The gripper of our robot arm must come off by hand after loosening one screw. Please design the plate on the arm's side; 50 are needed a year.

Datum: the last reducer's output face, z = 0.
- Output: twelve M3 threads, 4.5 mm deep, on a 40 mm circle. A 29 mm pilot ring stands 5 mm proud.
- A 29 mm contact block sits on that ring up to z 12, clocked by a key 3 wide and 1.2 high.
- The gripper has a 60 mm socket 11 mm deep, and its face rests at z 12. It has 4 mm dowel holes on a 25 mm radius, at 15° and 165° from the key, and an M6 locking screw pointing inward at z 6.5.

Loads: about 5.5 N m bending, 70 N m peak torque. Indoors, changed often.

Hand changing asks for an easy fit, while torque and position need a close one, so I split the jobs. The turned 6061 disc is 59.85 mm across and 12 mm thick, and slips into the socket. Two 4 mm dowels locate it. They stand 48.3 mm apart, so at 70 N m each carries 70 / 0.0483 = 1,450 N, or 115 MPa in shear. Their angles, 15° and 165°, allow only one way round.

A groove from z 3.4 to 9.6, 1.5 mm deep, takes the locking screw's point, so the gripper cannot pull off. The screw and the socket's wall share the 5.5 N m of bending.

The 29 mm bore fits ring and contact block, with a broached keyway. Twelve counterbores, 4 mm deep, sink the M3 heads below the face. Anodising hardens the surface for repeated changes.

CAD program (OpenSCAD, mm):

```openscad
// Coupling.

$fn = 96;

CLEAR = 3.4;
COUNTERBORE = 6;
LEAD_IN = 0.5;
shaft = 24;
out_pcd = 40;
out_n = 12;
out_screw = 3;
pilot = shaft + 5;
grip = 12.5 - 1.5 * out_screw;  // of a link under its 12 mm screws
COUPLING_D = 60;
COUPLING_T = 12;
COUPLING_GROOVE = [3.4, 9.6, 1.5];  // from, to, depth
COUPLING_DOWELS = [25, 15, 165];  // radius, angles
COUPLING_PLAY = 0.15;  // the palm goes on by hand; the dowels locate it
CONTACT_KEY = [3, 1.2];
bore_chamfer = 0.3;
dowel_d = 4;
dowel_deep = 7;
eps = 0.5;

module coupling_profile() {
    rim = (COUPLING_D - COUPLING_PLAY) / 2;
    start = COUPLING_GROOVE[0];
    end = COUPLING_GROOVE[1];
    deep = COUPLING_GROOVE[2];
    bore = pilot / 2;
    polygon([
        [bore + bore_chamfer, 0],
        [rim - LEAD_IN, 0],
        [rim, LEAD_IN],
        [rim, start],
        [rim - deep, start],
        [rim - deep, end],
        [rim, end],
        [rim, COUPLING_T - LEAD_IN],
        [rim - LEAD_IN, COUPLING_T],
        [bore + bore_chamfer, COUPLING_T],
        [bore, COUPLING_T - bore_chamfer],
        [bore, bore_chamfer]
    ]);
}

module output_screws() {
    for (k = [0 : out_n - 1])
        rotate(360 * k / out_n)
            translate([out_pcd / 2, 0, 0])
                children();
}

module counterbored(thick) {
    translate([0, 0, -eps])
        cylinder(d = CLEAR, h = thick + 2 * eps);
    translate([0, 0, grip])
        cylinder(d = COUNTERBORE, h = thick - grip + eps);
}

module coupling_dowels() {
    for (angle = [COUPLING_DOWELS[1], COUPLING_DOWELS[2]])
        rotate(angle)
            translate([COUPLING_DOWELS[0], 0, COUPLING_T - dowel_deep])
                cylinder(d = dowel_d, h = dowel_deep + eps);
}

// On +x of a bore.
module contact_key(d, start, end) {
    wide = CONTACT_KEY[0];
    high = CONTACT_KEY[1];
    translate([0, -wide / 2, start - eps])
        cube([d / 2 + high, wide, end - start + 2 * eps]);
}

difference() {
    rotate_extrude($fn = 192) coupling_profile();
    output_screws() counterbored(COUPLING_T);
    coupling_dowels();
    contact_key(pilot, 0, COUPLING_T);
}
```
